This is the driven end plate of a swinging mop frame in a cleaning robot, always wet, 1,000 a year. In millimetres back from the wheel axle and up from the floor, it meets: a 6 mm pivot screw (-24, 44); the roller's spindle (44, 27.5), whose 19 mm bearing sits in a housing with three M3 threads on a 31 mm circle, one straight below; a 36 mm motor (12.5, 108.3) with a 6 mm shaft and four M3 threads on a 28 mm circle at 45 degrees; an M4 tie rod (94, 44); an M5 spray bar (16.5, 58.5); and a scraper's tab, 10 x 1.5, from (82, 29). A 246 mm toothed belt joins motor and spindle, pulling up to 130 N, and must be tensioned; the frame may sink 4.5 degrees without touching the floor.

The main loads lie close to the plate's own plane, so 2 mm of sheet is stiff enough, and stainless 304 needs no coating in dirty water. One laser cut gives the outline and every hole in their true positions; tumbling takes off the burr.

An arm rises to 126 mm and narrows from about 44 mm at its foot to 36 mm at the top, as wide as the motor. The motor's shaft and screws pass through slots that allow 3 mm of travel along the line to the spindle, so the belt is tensioned by sliding the motor, with no idler.

The spindle's hole is 15 mm, smaller than the 19 mm bearing, so the plate itself closes the bearing in. The scraper's tab plugs into a slot with 0.1 mm of play a side and needs no screw.

The lower edge runs 8 mm above the floor with a rounded rear corner. At 4.5 degrees down, that corner still clears by 1.6 mm.

The part in CadQuery (millimetres):

```python
"""Drive cheek. It carries the roller's motor and spindle."""

import math
import cadquery as cq

CLEAR = {2: 2.4, 2.5: 2.9, 3: 3.4, 4: 4.5, 5: 5.5}  # clearance holes; a hole at a screw's own size is tapped


def polar(r, bearing):
    return r * math.sin(math.radians(bearing)), -r * math.cos(math.radians(bearing))


def shifted(spots, *origins):
    return [(x + dx, y + dy) for x, y in origins for dx, dy in spots]


def circle(d, count, first=0, centre=(0, 0)):
    return [tuple(c + v for c, v in zip(centre, polar(d / 2, first + 360 * k / count))) for k in range(count)]


ROLLER_D = 55
ROLLER = (44, ROLLER_D / 2)
PIVOT = (-24, 44)
MOP_MOTOR = (12.5, 108.3)
CHEEK_T = 2
HOUSING_SCREWS = circle(31, 3, 0)
MOP_MOTOR_SCREWS = circle(28, 4, 45)
TIE = (94, 44)
TROUGH_TOP = 29
SPRAY = (16.5, 58.5)
SCRAPER_T = 1.5
SCRAPER_TAB = (82, 92)
BELT_SET = 3  # the motor slides this far in its slots


def prism(points, height):
    """Extrudes a closed outline through (x, y) or (x, y, corner radius)."""
    body = cq.Workplane("XY").polyline([p[:2] for p in points]).close().extrude(height)
    for x, y, r in (p for p in points if len(p) == 3):
        body = body.edges(cq.selectors.NearestToPointSelector((x, y, height / 2))).fillet(r)
    return body


CHEEK_BACK = [(14, 8, 5), (62, 8, 8), (76, 24, 3), (TIE[0] + 5, 24, 3), (TIE[0] + 5, TIE[1] + 5, 4), (TIE[0] - 5, TIE[1] + 5, 4), (TIE[0] - 5, 34.5, 2), (79, 34.5, 2), (67, 46, 6)]

cheek = prism([(-32, 36, 6), (14, 36, 4), *CHEEK_BACK, (39, 67, 20), (MOP_MOTOR[0] + 18, 126, 14), (MOP_MOTOR[0] - 18, 126, 14), (MOP_MOTOR[0] - 18, 54, 10), (-32, 54, 8)], CHEEK_T)

slot_angle = math.degrees(math.atan2(ROLLER[1] - MOP_MOTOR[1], ROLLER[0] - MOP_MOTOR[0]))

cheek = (
    cheek.faces(">Z").workplane(origin=(0, 0, 0))
    .pushPoints([TIE]).hole(CLEAR[4])
    .pushPoints([SPRAY]).hole(CLEAR[5])
    .pushPoints([PIVOT]).hole(6.25)
    .pushPoints([(sum(SCRAPER_TAB) / 2, TROUGH_TOP + SCRAPER_T / 2)])
    .rect(SCRAPER_TAB[1] - SCRAPER_TAB[0] + 0.2, SCRAPER_T + 0.2)
    .cutBlind(-CHEEK_T)
    .pushPoints([ROLLER]).hole(15)
    .pushPoints(shifted(HOUSING_SCREWS, ROLLER)).hole(CLEAR[3])
    .pushPoints([MOP_MOTOR])
    .slot2D(BELT_SET + 8, 8, slot_angle)
    .cutBlind(-CHEEK_T)
    .pushPoints(shifted(MOP_MOTOR_SCREWS, MOP_MOTOR))
    .slot2D(BELT_SET + CLEAR[3], CLEAR[3], slot_angle)
    .cutBlind(-CHEEK_T)
)

result = cheek
```
